This plate is the foot of a trailer support stand on firm concrete. Datum: the column's axis at floor level, x across, y to the rear.

- A square column, 100 mm outside with 6 mm walls, stands on it at the datum and brings down 392 kN.
- Four 6 mm upright ribs run from the column's corners along the diagonals and help to spread the load.
- Upright side plates stand against its edges, with inner faces at x = ±219 mm. They are cut to follow its profile.
- The stand is tipped back over the rear edge, at y = 264 mm.
- Mean pressure on the concrete: 2 MPa at most.
- Nothing may reach more than 350 mm forward of the datum.
- Rain gets into the hollow column and must run out.
- 600 a year.

The column's walls press on the plate with 392 000 / 2163 = 181 MPa, so S235 is enough, and I take it 10 mm thick. The ribs carry the force outward from there.

The plate is 438 mm wide, to fit between the side plates. Its flat runs from the rear edge at y = 264 mm to a bend at y = -243 mm. That gives 392 000 / (438 x 502) = 1.8 MPa on the concrete.

The front 60 mm is turned up by 22 degrees and ends 299 mm from the datum. The bend has a 15 mm inside radius, and the lip is long enough to lie on the press brake's die.

A 10 mm hole at the centre drains the column. It is as wide as the plate is thick, which the laser cuts cleanly. So the whole piece is one laser blank with one bend, powder coated after welding.

The model, in CadQuery:

```python
"""Base plate."""

from math import cos, radians, sin, tan
import cadquery as cq

PLATE = 6
WEEP_D = 10  # rain leaves the column by this hole
BASE_T, BASE_R, BASE_W = 10, 15, 450  # thickness, inside bend radius, width over the side plates (the cheeks)
LIP_Y, LIP_L, LIP_ANGLE = -243, 60, 22
CHEEK_RISE = 45
CHEEK_BACK = 80
CHEEK_R = 28
CHEEK_X = BASE_W / 2 - PLATE
AXLE_Y = 278
AXLE_Z = 240


def polar(length, angle):
    return cq.Vector(length * cos(radians(angle)), length * sin(radians(angle)))


APEX = cq.Vector(AXLE_Y, AXLE_Z) + polar(CHEEK_R / sin(radians(CHEEK_BACK - CHEEK_RISE) / 2), (CHEEK_BACK + CHEEK_RISE) / 2)
HEEL_Y = APEX.x - APEX.y / tan(radians(CHEEK_BACK))
LIP_TIP = cq.Vector(LIP_Y, 0) + polar(LIP_L, 180 - LIP_ANGLE)
LIP_TOP = LIP_TIP + polar(BASE_T, 90 - LIP_ANGLE)
BEND_Y = LIP_Y + BASE_T * tan(radians(LIP_ANGLE / 2))  # inner corner of the bend

base = (
    cq.Workplane("YZ")
    .polyline([
        (LIP_TIP.x, LIP_TIP.y),
        (LIP_Y, 0),
        (HEEL_Y, 0),
        (HEEL_Y, BASE_T),
        (BEND_Y, BASE_T),
        (LIP_TOP.x, LIP_TOP.y),
    ])
    .close()
    .extrude(CHEEK_X, both=True)
)
base = base.edges(cq.selectors.NearestToPointSelector((0, LIP_Y, 0))).fillet(BASE_R + BASE_T)
base = base.edges(cq.selectors.NearestToPointSelector((0, BEND_Y, BASE_T))).fillet(BASE_R)
base = base.cut(cq.Workplane("XY").circle(WEEP_D / 2).extrude(BASE_T))

result = base
```
